- A milling machine's coolant runs back into this tank, settles and is pumped out again. It must hold 200 litres to the brim.
- Datum: the floor, the machine's centre line and the rear face of its bed.
- Room: from the bed's rear face to 550 behind it, 1,956 wide between the machine's side sheets. Sheet-metal edges hang over its front at 333 above the floor.
- Returns: two 60 mm spouts, 770 either side of centre, 94 behind the bed, ending 345 above the floor.
- Across the top hang a pump's lid and two chip screens, 477 wide, by lips that rest on the long walls.
- The pump, 13 kg, reaches 198 below the rim.
- Below: four legs, 110 high.
- A drain cock with M16 thread faces the rear.
- Water-based coolant with fine chips. 150 a year.

The low edges in front cap the rim at about 330 mm, and the legs start the floor at 110 mm, so the depth is 220 mm. That leaves 20 mm under the pump. For 200 litres the plan then has to be large: 1,950 × 485 mm outside gives 1,946 × 481 × 218 mm inside, or 204 litres. The hanging lid and screens get 2 mm of play at each long wall.

The tank is one blank of 2 mm 304 stainless, laser-cut, with four walls bent up. Only the four corner seams need welding tight, and the floor has none. Full to the brim, the water bends the foot of a wall by 17 N mm per mm of length, about 25 MPa.

The 16.5 mm drain hole is in the middle of the rear wall, 22 mm above the underside, so that the cock's nut clears the bend. Some sludge stays below it and has to be scooped out.

The part in CadQuery (millimetres):

```python
"""Tank. 200 litres; its corner seams are welded tight.

Drawn in its place in the machine: z = 0 is the floor, x = 0 the centre line, and the bed's rear face lies at y = 2218.
"""

import cadquery as cq

SHEET = 2
TANK_X, TANK_Y, TANK_Z = 975, (2230, 2715), (110, 330)
TANK_DRAIN = (0, TANK_Y[1], TANK_Z[0] + 22)

WIDTH, DEPTH, HEIGHT = 2 * TANK_X, TANK_Y[1] - TANK_Y[0], TANK_Z[1] - TANK_Z[0]
MIDDLE_Y = sum(TANK_Y) / 2
BEND = 2 * SHEET  # outside radius; the inside radius is one thickness
SEAM = SHEET + 0.1  # from a corner of the tank to the edge of a wall


def trough(plane, width, length):
    """The floor with two opposite walls bent up from it."""
    return (
        cq.Workplane(plane, origin=(0, MIDDLE_Y, TANK_Z[0]))
        .moveTo(-width / 2, HEIGHT)
        .vLineTo(BEND)
        .tangentArcPoint((BEND, -BEND))
        .hLineTo(width / 2 - BEND)
        .tangentArcPoint((BEND, BEND))
        .vLineTo(HEIGHT)
        .hLine(-SHEET)
        .vLineTo(BEND)
        .tangentArcPoint((-SHEET, -SHEET))
        .hLineTo(-width / 2 + BEND)
        .tangentArcPoint((-SHEET, SHEET))
        .vLineTo(HEIGHT)
        .close()
        .extrude(length / 2, both=True)
    )


# Above the bends the walls reach out to the corner seams
above_bends = cq.Workplane("XY", origin=(0, MIDDLE_Y, TANK_Z[0] + BEND))
side_walls = (
    above_bends.rarray(WIDTH - SHEET, 1, 2, 1)
    .rect(SHEET, DEPTH - 2 * SEAM)
    .extrude(HEIGHT - BEND)
)
end_walls = (
    above_bends.rarray(1, DEPTH - SHEET, 1, 2)
    .rect(WIDTH - 2 * SEAM, SHEET)
    .extrude(HEIGHT - BEND)
)

drain = cq.Workplane("XZ", origin=TANK_DRAIN).circle(16.5 / 2).extrude(SHEET)

result = (
    trough("XZ", WIDTH, DEPTH - 2 * BEND)
    .union(trough("YZ", DEPTH, WIDTH - 2 * BEND))
    .union(side_walls)
    .union(end_walls)
    .cut(drain)
)
```
